Two belt idlers must travel with the left end of a plotter's gantry, hung on M5 axles from a part that is held by the truck's two upper wheel axles, M5, 46 mm apart, against the truck's flat inner face. Taking the point midway between those axles on that face as datum, the idler axles stand 22.75 mm forward and 21.7 mm inboard, and 20.3 mm rearward and 9 mm inboard; the idler stacks begin 9.4 mm below the wheel axles, while the 20 mm wide gantry beam runs inboard over the middle with its underside 6.4 mm below them. Belt pull reaches 68 N on an idler axle, at worst 14.75 mm below the top of its stack, and the carriage must be stopped 26.5 mm inboard of the face.

Between beam and idlers there are only 3 mm of height, so the idlers hang from a single sheet: 2 mm stainless, which leaves 1 mm under the beam. It is folded up at the truck into two ears, each 17.5 mm wide with a 5.2 mm hole for a wheel axle. The gap between the ears is 22 mm and lets the beam through. The wheel axles clamp the ears, so no extra screws are needed.

The shelf is 57 mm wide, which leaves 3 mm of metal outside the front idler's hole. Its inboard edge at 26.5 mm is the carriage's stop.

The front idler is the hard case: 68 N acts 15.75 mm below the middle of the sheet. If one ear's bend takes it all, the stress is 68 x 15.75 / (17.5 x 2² / 6) = 92 MPa, under half of what 304 yields at.

The holes near the bend are drilled after folding, which keeps them round and in place.

The model, in CadQuery:

```python
"""Left idler shelf. Drawn ears down, x rearward and y inboard; the datum on the truck's face lies at (0, -2, -7.4)."""

import math
import cadquery as cq

CELL = 20
SLOT_MOUTH = 9.2
FOOT_H = 6
RAIL_X = 211
RAIL_GAP = 5
RAIL_Z = FOOT_H + CELL + RAIL_GAP + CELL
RAIL_TOP = RAIL_Z + CELL
AXLE_CLEAR = 5.2
SHEET_T = 2
CORNER_R = 2.5
PITCH = 2
TEETH = 20
PITCH_R = PITCH * TEETH / (2 * math.pi)
BELT_BACK = 0.38
BELT_LAND = 0.25
TOOTH_H = 0.7
IDLER_X = 189
AXLE_SPAN = 22
WHEEL_TREAD = 6
TRUCK_WHEEL_D = 22
WHEEL_SINK = (SLOT_MOUTH - WHEEL_TREAD) / 2
GANTRY_Y = 201
TRUCK_WHEELBASE = 46
TRUCK_EAR = 87
TRUCK_AXLE = CELL + TRUCK_WHEEL_D / 2 - WHEEL_SINK
SHELF_W, SHELF_EDGE, BEAM_NOTCH = 57, 171.5, 22
SHELF_ROOT = RAIL_X - AXLE_SPAN / 2 - 2 * SHEET_T
CARRIAGE_FRONT, CARRIAGE_BACK = GANTRY_Y - AXLE_SPAN / 2 - SHEET_T, GANTRY_Y + AXLE_SPAN / 2 + SHEET_T
LIFT_T = 3
LIFT_FRONT = CARRIAGE_FRONT - LIFT_T
FRONT_RUN = LIFT_FRONT - BELT_BACK
REAR_RUN = CARRIAGE_BACK + BELT_LAND + TOOTH_H
TOOTHED_IDLER = (IDLER_X - 2 * PITCH_R, FRONT_RUN - PITCH_R)
GANTRY_IDLER = (IDLER_X, REAR_RUN + PITCH_R)
SIDES = (-1, 1)

UPPER_AXLES = [(side * TRUCK_WHEELBASE / 2, RAIL_Z + TRUCK_AXLE) for side in SIDES]
SHELF_TOP = RAIL_TOP + SHEET_T
SHELF_AXLES = [(x, SHELF_TOP - z) for x, z in UPPER_AXLES]
SHELF_IDLERS = [(y - GANTRY_Y, SHELF_ROOT - x) for x, y in (TOOTHED_IDLER, GANTRY_IDLER)]

out, notch, ear = SHELF_W / 2, BEAM_NOTCH / 2, SHELF_TOP - TRUCK_EAR
edge = SHELF_ROOT - SHELF_EDGE

# bent sheet, inner bend radius SHEET_T
shelf = (
    cq.Workplane("YZ")
    .polyline([(-SHEET_T, ear), (0, ear), (0, 0), (edge, 0), (edge, SHEET_T), (-SHEET_T, SHEET_T)])
    .close()
    .extrude(out, both=True)
    .edges("|X and <Y and >Z").fillet(2 * SHEET_T)
    .edges(cq.selectors.NearestToPointSelector((0, 0, 0))).fillet(SHEET_T)
    .edges("|Z and >Y").fillet(CORNER_R)
    .edges("|Y and <Z").fillet(3)
)

# beam notch, which parts the ears
beam = cq.Workplane("XY").box(BEAM_NOTCH, 2 * (SHEET_T + 2), SHELF_W).edges("|Z and >Y").fillet(1)
shelf = (
    shelf.cut(beam)
    .edges("|Y and <Z")
    .filter(lambda e: abs(e.Center().x) < notch + 1)
    .fillet(2)
)

# axle and idler holes
axles = cq.Workplane("XZ").pushPoints(SHELF_AXLES).circle(AXLE_CLEAR / 2).extrude(SHEET_T)
idlers = cq.Workplane("XY").pushPoints(SHELF_IDLERS).circle(AXLE_CLEAR / 2).extrude(SHEET_T)

result = shelf.cut(axles).cut(idlers)
```
